Cover for a video receiver on the back of a mast-top antenna plate. Datum: the plate's middle on its back face; x across, y down, depth measured away from the plate, mm.

The receiver, 48 x 80 x 13 deep, is glued to the plate with its middle at (61.5, -28), and gives off its 5 W there. A coaxial connector stands at (29, 14). The plate ends at x 95 and y -95. From y 18.8 down, the mast's head takes all the room up to x 19.5.

Three tapping screws, 2.9 x 9.5, pass through this part and the 2 mm plate into posts in front, at (88, -88), (27, -18) and (88, 40). A 6 mm cable leaves downward through an M12 gland at x 48, and a 2.5 mm lead at x 28.

Outdoors in dry weather, with wind and an occasional tug on the cable. Annual quantity: 60.

This is a shallow box, open toward the plate: 75 wide, 142 high and 20 deep. It runs from x 20, just clear of the mast's head, to the plate's edge, and leaves 5.4 behind the receiver for plugs and leads. The receiver's heat goes into the plate, so the cover can be plastic. Sintered PA12 needs no mould and makes walls and screw posts in one.

Walls are 1.6. The screws are too short to start from the back, so each post has a 7 mm well that brings the head down to 1.6 from the plate. The screw then reaches almost 6 into the post in front.

Both leads leave through the lower end, where water would run off. The wall is thickened to 3 round the gland's 12.4 hole, because a tug on the cable lands there; the thin lead has a 3 mm hole. The back's edges are rounded by 2, and the part is painted.

The part in CadQuery (millimetres):

```python
"""Receiver housing. The plate's back lies at z = 0, and depth runs toward -z."""

import cadquery as cq

PLAY = 0.2  # round the gland's thread
ARRAY_W = 190
ARRAY_WALL = 1.6
ARRAY_BOSS = 7
RECEIVER_FROM, RECEIVER_H, RECEIVER_T, RECEIVER_GLAND_X = 20, 142, 20, 48

CORNER = ARRAY_W / 2 - ARRAY_BOSS
RECEIVER_END = RECEIVER_H - ARRAY_W / 2
HOUSING_SCREWS = [(CORNER, -CORNER), (RECEIVER_FROM + ARRAY_BOSS, -18), (CORNER, RECEIVER_END - ARRAY_BOSS)]
GLAND_WALL = 3

width = ARRAY_W / 2 - RECEIVER_FROM
middle = (RECEIVER_FROM + width / 2, RECEIVER_END - RECEIVER_H / 2, 0)
depth = RECEIVER_T - ARRAY_WALL

housing = (
    cq.Workplane("XY", origin=middle)
    .rect(width, RECEIVER_H)
    .extrude(-RECEIVER_T)
    .edges("|Z")
    .fillet(3)
    .faces("<Z")
    .edges()
    .fillet(2)
)

bosses = cq.Workplane("XY").pushPoints(HOUSING_SCREWS).circle(ARRAY_BOSS - 0.5).extrude(-depth)
gland_pad = cq.Workplane("XY").center(RECEIVER_GLAND_X, RECEIVER_END).rect(20, 2 * GLAND_WALL).extrude(-depth)
pocket = (
    cq.Workplane("XY", origin=middle)
    .rect(width - 2 * ARRAY_WALL, RECEIVER_H - 2 * ARRAY_WALL)
    .extrude(-depth)
    .edges("|Z")
    .fillet(1.5)
    .cut(bosses)
    .cut(gland_pad)
)

screw_holes = cq.Workplane("XY", origin=(0, 0, -RECEIVER_T)).pushPoints(HOUSING_SCREWS).circle(3.2 / 2).extrude(RECEIVER_T)
head_holes = cq.Workplane("XY", origin=(0, 0, -RECEIVER_T)).pushPoints(HOUSING_SCREWS).circle(7 / 2).extrude(depth)

end = cq.Workplane("XZ", origin=(0, RECEIVER_END, 0))
gland_hole = end.center(RECEIVER_GLAND_X, -depth / 2).circle(12 / 2 + PLAY).extrude(GLAND_WALL)
lead_hole = end.center(RECEIVER_FROM + 8, -RECEIVER_T / 2).circle(3 / 2).extrude(3)  # the 2.5 mm lead

result = housing.cut(pocket).cut(screw_holes).cut(head_holes).cut(gland_hole).cut(lead_hole)
```
